This upright wall closes off a sweeper's roller chamber from the removable dust bin behind it. Heights are from the floor, widths from the centreline.

- Side plates: 3 thick, inner faces at ±268, each can have slots 24 high, centred at 50 and 165.
- Chamber walls: 3 thick, from ±205 to ±208, lower edge at 28, each with a tab 24 high at height 80.
- Deck above: underside at 194.
- Debris passes over a sill at 120, between the chamber walls.
- Bin seal: a 14 mm foam strip along the sides and bottom of that opening, on the rear face.
- Bin magnets: they grip the wall at ±240, height 130.
- Bin guide: a 5 mm plate on the centreline with a tab 24 wide, its underside at 33.
- Rubber skirt: four M3 screws at ±55 and ±165, height 37.
- Bin switch: M12, at +232, height 45.

The bin may be slammed home with 200 N, taken at the magnets. It joins a welded steel frame; 400 a year.

Magnets must hold on this wall and it joins a welded frame, so it is mild steel. It is a flat laser-cut plate, 2 mm thick: every feature is a hole, slot or edge, and nothing needs bending.

The outline is 536 mm wide and runs from 28 to 194 mm high. A notch 410 mm wide, open at the top, forms the sill at 120. Beside and below the notch, enough flat plate remains for the 14 mm seal.

Tabs project 3 mm into the side plates, and slots with 0.2 mm of play take the chamber walls and the bin guide, so the parts locate each other for welding. The switch gets a 12.2 mm hole and the skirt screws 3.4 mm.

A slam puts 100 N on each magnet point, midway in the 60 mm between chamber wall and side plate. On a strip 60 mm wide that is 100 × 60 / 4 / 40 mm³ = 38 MPa.

The model, in build123d:

```python
"""Bulkhead. Drawn flat: x is the width from the centreline, positive to the sweeper's right, y the height from the floor; z runs toward the bin."""

import math
from build123d import *

MOUTH_Z = 124
BIN_SWITCH = (232, 45)
KEEL = (240, 40, 5)
KEEL_Z = 33
PLATE = 3
SIDE_Y = 268
CHAMBER_Y = 205
DECK_PLATE_Z = 194
SILL_Z = 28
TAB = 24
TAB_PLAY = 0.2
BULKHEAD_TABS = (50, 165)
WALL_TAB_Z = 80
BULKHEAD_T, BULKHEAD_SILL = 2, MOUTH_Z - 4
SKIRT_SCREW_Z = 37
SKIRT_SCREWS = (-165, -55, 55, 165)
SIDES = (1, -1)
UP = (0, 0, 1)


def mirrored(half):
    """A whole outline from its right half."""
    return [*half, *((c[0], -c[1], *c[2:]) for c in half[::-1] if c[1])]


def rounded(corners, z=0):
    """A face from corners (x, y) or (x, y, radius)."""
    radii = [c[2] if len(c) > 2 else 0 for c in corners]
    spots = [Vector(c[0], c[1], z) for c in corners]
    turns = []
    for k, (p, r) in enumerate(zip(spots, radii)):
        back, on = (spots[k - 1] - p).normalized(), (spots[(k + 1) % len(spots)] - p).normalized()
        half = math.radians(back.get_angle(on)) / 2
        leg = r / math.tan(half)
        turns.append((p + back * leg, p + (back + on).normalized() * (r / math.sin(half) - r) if r else p, p + on * leg))
    edges = []
    for k, (start, mid, end) in enumerate(turns):
        if radii[k]:
            edges.append(Edge.make_three_point_arc(start, mid, end))
        if (turns[(k + 1) % len(turns)][0] - end).length > 1e-6:
            edges.append(Edge.make_line(end, turns[(k + 1) % len(turns)][0]))
    face = Face(Wire(edges))
    return face if face.normal_at().Z > 0 else -face


def punch(d, spots):
    """Round holes in the sketch that is being drawn."""
    with Locations(*spots):
        Circle(d / 2, mode=Mode.SUBTRACT)


def slots(spots, length, width):
    """Slots, with play, for tabs of this length and width, in the sketch that is being drawn."""
    with Locations(*spots):
        Rectangle(length + TAB_PLAY, width + TAB_PLAY, mode=Mode.SUBTRACT)


with BuildPart() as p:
    with BuildSketch():
        add(rounded(mirrored([(SILL_Z, SIDE_Y), (DECK_PLATE_Z, SIDE_Y), (DECK_PLATE_Z, CHAMBER_Y), (BULKHEAD_SILL, CHAMBER_Y, 4)])).mirror(Plane((0, 0, 0), z_dir=(1, -1, 0))))
        with Locations(*((s * SIDE_Y, z) for z in BULKHEAD_TABS for s in SIDES)):
            Rectangle(2 * PLATE, TAB)
        slots([(s * (CHAMBER_Y + PLATE / 2), WALL_TAB_Z) for s in SIDES], PLATE, TAB)
        slots([(0, KEEL_Z + KEEL[2] / 2)], TAB, KEEL[2])
        punch(3.4, [(y, SKIRT_SCREW_Z) for y in SKIRT_SCREWS])
        punch(12.2, [BIN_SWITCH])
    extrude(amount=BULKHEAD_T, dir=UP)

result = p.part
```
